- Closes the rear opening of a robot's elbow, through which a motor, a belt and connectors are fitted.
- Seat: a flat machined face on the aluminium housing, about 130 long and up to 128 wide, leaning back 50° from level.
- Datum: the point of the seat nearest the elbow's axis; u runs up the seat, y across.
- Four M4 threads, 8.5 deep, at u −8, y ±30 and u 86, y ±54.
- The opening runs from u −10 to 99 and is 108 wide. Cable loops need 20 mm above the seat over its middle.
- A foam gasket lies between; it works at a gap of 1.3 mm.
- The elbow swings in a fork 136 wide, so stay within y ±66.
- Metal dust, light spatter, no load. 400 a year.

This is a light shell with screw bosses, needed 400 times a year, so I mould it in ABS with a 2.6 mm wall. Its outside carries on the housing's rounded shape and stays within the fork. At its highest it stands about 28 mm off the seat, which clears the cable loops.

The gasket must be squeezed evenly however hard the screws are pulled. Each screw therefore has a small foot that stands on the casting and holds the rim 1.3 mm above it. The heads sink into counterbores and bear on a floor 4 mm above the seat, so hardly anything sticks out to catch dust or a clamp.

Bosses and counterbores run square to the seat, with taper, so the mould opens in one direction without slides. The gate lies on the rim's edge, away from the visible face.

The part in FreeCAD (millimetres):

```python
"""Elbow cover, drawn on its seat: the origin is the brief's datum, y runs up the seat (the brief's u), x across it, and z = 0 is the casting's face, with the cover above."""

import math

import FreeCAD as App
import Part
from FreeCAD import Vector

X, Y, Z = Vector(1, 0, 0), Vector(0, 1, 0), Vector(0, 0, 1)
DRAFT = 1.5  # of castings and mouldings
GASKET = 1.3
COVER_WALL = 2.6
COVER_GRIP = 4
CLEAR = {3: 3.4, 4: 4.5, 5: 5.5, 6: 6.6, 8: 9, 10: 11, 12: 13.5}
HEAD = {3: 5.5, 4: 7, 5: 8.5, 6: 10, 8: 13, 10: 16, 12: 18}  # ISO 4762
ELBOW_ROWS = [(-66, 4, 50, 50, 5, 5), (-56, -22, 82, 60, 7, 6), (-30, -58, 116, 64, 10, 6.5), (10, -85, 131, 64.5, 12, 7), (48, -72, 133, 64.5, 11, 6), (84, 19, 134, 62, 4.5, 4.4),
              (110, 28, 134, 59, 3.2, 3.3), (137, 31, 135, 54, 2.3, 2.5)]
ELBOW_LID_ANGLE, ELBOW_LID_OFFSET = 50, 71  # the cover's seat leans back
ELBOW_LID_SCREWS = [(u, side * y) for u, y in ((-8, 30), (86, 54)) for side in (-1, 1)]  # along the seat, across
SCREW = 4


def largest(shape):
    return max(shape.Solids, key=lambda solid: solid.Volume)


def quarter(half, depth, fullness, lean):
    """Thirteen evenly spaced points on a quarter of a superellipse, and their spacing."""
    turns = [k * math.pi / 400 for k in range(201)]
    rise = [math.sin(t) ** (2 / fullness) for t in turns]
    fine = [((depth - lean * r) * math.cos(t) ** (2 / fullness) if k < 200 else 0, half * r) for k, (t, r) in enumerate(zip(turns, rise))]
    run = [0]
    for a, b in zip(fine, fine[1:]):
        run.append(run[-1] + math.dist(a, b))
    between, i = [], 0
    for k in range(1, 12):
        s = run[-1] * k / 12
        while run[i + 1] <= s:
            i += 1
        between.append(tuple(a + (b - a) * (s - run[i]) / (run[i + 1] - run[i]) for a, b in zip(fine[i], fine[i + 1])))
    return [fine[0], *between, fine[-1]], run[-1] / 12


def spline(points, first, last):
    """A cubic spline through points at whole parameters, with first and last as its end derivatives."""
    n = len(points) - 1
    loads = [(points[1] - points[0] - first) * 6]
    loads += [(points[k + 1] - points[k] * 2 + points[k - 1]) * 6 for k in range(1, n)]
    loads.append((last - points[n] + points[n - 1]) * 6)
    pivots = [2.0]
    for k in range(1, n + 1):
        loads[k] = loads[k] - loads[k - 1] * (1 / pivots[k - 1])
        pivots.append((4 if k < n else 2) - 1 / pivots[k - 1])
    bends = [loads[n] * (1 / pivots[n])]  # second derivatives at the points, from the last back
    for k in range(n - 1, -1, -1):
        bends.append((loads[k] - bends[-1]) * (1 / pivots[k]))
    bends = bends[::-1]
    inner = [point - bend * (1 / 6) for point, bend in zip(points[1:-1], bends[1:-1])]
    poles = [points[0], points[0] + first * (1 / 3), *inner, points[n] - last * (1 / 3), points[n]]
    curve = Part.BSplineCurve()
    curve.buildFromPolesMultsKnots(poles, [4] + [1] * (n - 1) + [4], [float(k) for k in range(n + 1)], False, 3)
    return curve.toShape()


def section(z, back, front, half, full_back, full_front, steep):
    """Four splines round a link at height z, leaning in from the parting y = 0 by the draft, and by more where back or front run steeply."""
    edges = []
    for sx, sy, fullness in ((1, 1, full_front), (-1, 1, full_back), (-1, -1, full_back), (1, -1, full_front)):
        lean = half * math.tan(math.radians(DRAFT)) * max(1, steep[sx > 0] / 1.25)
        points, step = quarter(half, (front - back) / 2, fullness, lean)
        first = Vector(-sx * lean, sy * half, 0).normalize() * step
        last = Vector(-sx * step, 0, 0)
        edges.append(spline([Vector((back + front) / 2 + sx * u, sy * v, z) for u, v in points], first, last))
    return Part.Wire(edges)


def even(rows, count):
    """Rows at even steps, on curves that pass through the given ones and never overshoot them."""
    steps = [math.hypot(b[0] - a[0], max(abs(v - u) for u, v in zip(a[1:4], b[1:4]))) for a, b in zip(rows, rows[1:])]
    rates = [[(v - u) / h for u, v in zip(a, b)] for a, b, h in zip(rows, rows[1:], steps)]
    inner = [[2 * p * q / (p + q) if p * q > 0 else 0 for p, q in zip(a, b)] for a, b in zip(rates, rates[1:])]
    slopes, out = [rates[0], *inner, rates[-1]], []
    for i in range(count):
        s, k = i * sum(steps) / (count - 1), 0
        while k < len(steps) - 1 and s > steps[k]:
            s, k = s - steps[k], k + 1
        t, h = s / steps[k], steps[k]
        out.append([(1 + 2 * t) * (1 - t) ** 2 * a + t * (1 - t) ** 2 * h * p + t * t * (3 - 2 * t) * b + t * t * (t - 1) * h * q
                    for a, b, p, q in zip(rows[k], rows[k + 1], slopes[k], slopes[k + 1])])
    return out


def limb(rows, wall, count):
    """A smooth link along z through rows, or with wall the room inside it."""
    rows = even(rows, count)
    near = [(rows[max(k - 1, 0)], rows[min(k + 1, count - 1)]) for k in range(count)]
    steep = [[min(math.hypot(1, (b[i] - a[i]) / (b[0] - a[0])), 3) for i in (1, 2, 3)] for a, b in near]
    rows = [(z, back + wall * s[0], front - wall * s[1], half - wall * s[2], *full) for (z, back, front, half, *full), s in zip(rows, steep)]
    return Part.makeLoft([section(*row, s) for row, s in zip(rows, steep)], True, False, False, 8)


def lying(rows, wall=0, count=14):
    """The same along x."""
    upright = limb([(x, -top, -bottom, half, above, below) for x, bottom, top, half, below, above in rows], wall, count)
    return upright.transformed(App.Placement(Vector(0, 0, 0), App.Rotation(Y, 90)).toMatrix())


LID_WAY = Vector(-math.sin(math.radians(ELBOW_LID_ANGLE)), 0, math.cos(math.radians(ELBOW_LID_ANGLE)))
LID_UP = Vector(LID_WAY.z, 0, -LID_WAY.x)
LID_SEAT = App.Placement(LID_WAY * ELBOW_LID_OFFSET, App.Rotation(LID_UP.cross(LID_WAY), LID_UP, LID_WAY, "ZXY"))


def closed_elbow(wall=0):
    skin = lying(ELBOW_ROWS, wall, count=26)
    if wall:
        skin = skin.cut(Part.makeBox(ELBOW_ROWS[0][0] + wall + 99, 198, 299, Vector(-99, -99, -99)))
    return skin


def cover_body(wall, low):
    """The skin, less wall, from low upward."""
    skin = closed_elbow(wall).transformed(LID_SEAT.inverse().toMatrix())
    return largest(skin.common(Part.makeBox(400, 500, 100, Vector(-200, -200, low))))


def cover_fittings():
    """Round each screw: the boss, its counterbore, the foot that limits the gasket's squeeze, and the hole."""
    sink, hole, taper = HEAD[SCREW] / 2 + 0.3, CLEAR[SCREW] / 2, 70 * math.tan(math.radians(0.7))
    boss, foot = sink + SCREW / 2 - 0.2, hole + 1.5
    points = [Vector(-y, u, 0) for u, y in ELBOW_LID_SCREWS]

    def posts(r_low, r_high, low, high):
        cones = []
        for point in points:
            # the seam faces the wall that the boss runs into: the end wall below, the side walls above
            turn = -90 if point.y < 0 else 0 if point.x > 0 else 180
            cone = Part.makeCone(r_low, r_high, high - low, Vector(0, 0, low))
            cones.append(cone.rotated(Vector(0, 0, 0), Z, turn).translated(point))
        return cones

    return (posts(boss, boss + taper, 0, 70),
            posts(sink, sink + taper, COVER_GRIP, 70),
            posts(foot - 0.1, foot, 0, GASKET + 0.5),
            posts(hole + 0.06 + 0.01 * COVER_GRIP, hole, -1, COVER_GRIP + 0.5))


def cover_shell():
    bosses, counterbores, feet, holes = cover_fittings()
    room = cover_body(COVER_WALL, GASKET / 2).cut(bosses)
    shell = cover_body(0, GASKET).cut(room)
    shell = shell.fuse(feet)
    shell = shell.cut(counterbores)
    return shell.cut(holes)


result = cover_shell()
Part.show(result)
```
